Needed: a cover for the open back of a hollow cast wall, at the rear of a balance's weighing chamber. Heights are from the plinth that the wall stands on, widths from the centre plane.
- The wall's back is flat and reaches 89.5 mm out up to 241 mm, then about 78 mm out up to 264 mm.
- Four M3 threads in it: 50 mm out, at 40 and 240 mm up.
- Door slides run above the wall's shoulders, with their undersides at 249 mm. The corner between shoulder and slide must be closed against drafts.
- Two hinge plates pass backwards beside the wall's head, with their inner faces 78 mm out and their undersides at 249 mm.
- The open lid leans on the cover at 247 mm up, with about 8 N across its width.
- Seen from behind; wiped with water or ethanol.
- Yearly need: 3,000.

A flat plate does all of this, so it is 2 mm DC01 steel, laser-cut without a press tool, tumbled and powder-coated against wiping.

The outline does the real work. It follows the wall's 89.5 mm half-width, but its shoulders run on past the wall's own, up to 248.7 mm. That closes the 8 mm corner and stops 0.3 mm under the slides. Above, the neck is 77.7 mm out, 0.3 mm clear of the hinge plates' inner faces. The lower edge stays 0.5 mm off the plinth, so the plate never stands on it instead of lying against the wall.

The lid's 8 N lands 7 mm above the upper screws and is spread over the width, where the wall's rim and screw bosses back the plate. The four holes are 3.4 mm for M3, and the outer corners are rounded to 1 mm. That is too much for the two inner corners, between shoulder and neck: it would leave the hinge plates' lower edges less than 0.1 mm, and the powder coat would fill that. These two are cut to a radius of 0.3 mm, which keeps the 0.3 mm gap all the way round.

The model, in OpenSCAD:

```openscad
// Rear cover. Its shoulders close the corners under the door slides.
// Heights here are from the table, 90 mm below the top of the plinth

$fn = 96;

SIDES = [-1, 1];

function pairs(x, ys) = [for (y = ys, s = SIDES) [s * x, y]];

PLINTH = 90;
RAIL_X = 80;
SLIDE_Z = 347;
SLIDE_H = 16;
WALL_HALF = 89.5;
WALL_BACK = 130;
WALL_TOP = 354;
COVER_SCREWS = pairs(50, [130, 330]);
HINGE_T = 2;
REAR_T = 2;
HEAD_X = RAIL_X - HINGE_T;

module holes(points, d) {
    for (p = points)
        translate(p)
            circle(d = d);
}

function both(points) = concat(
    points,
    [for (i = [len(points) - 1 : -1 : 0]) [-points[i][0], points[i][1]]]
);

// Rounds the outer and inner corners of a profile, each to their own radius
module fillet(outer, inner) {
    offset(r = -inner)
        offset(r = outer + inner)
            offset(delta = -outer)
                children();
}

x = WALL_HALF;
neck = HEAD_X - 0.3;
shoulder = SLIDE_Z - SLIDE_H / 2 - 0.3;

module cover() {
    translate([0, WALL_BACK + REAR_T, 0])
        rotate([90, 0, 0])
            linear_extrude(REAR_T)
                difference() {
                    fillet(1, 0.3)  // the inner corners clear the hinge plates
                        polygon(both([[x, PLINTH + 0.5], [x, shoulder], [neck, shoulder], [neck, WALL_TOP]]));
                    holes(COVER_SCREWS, 3.4);
                }
}

cover();
```
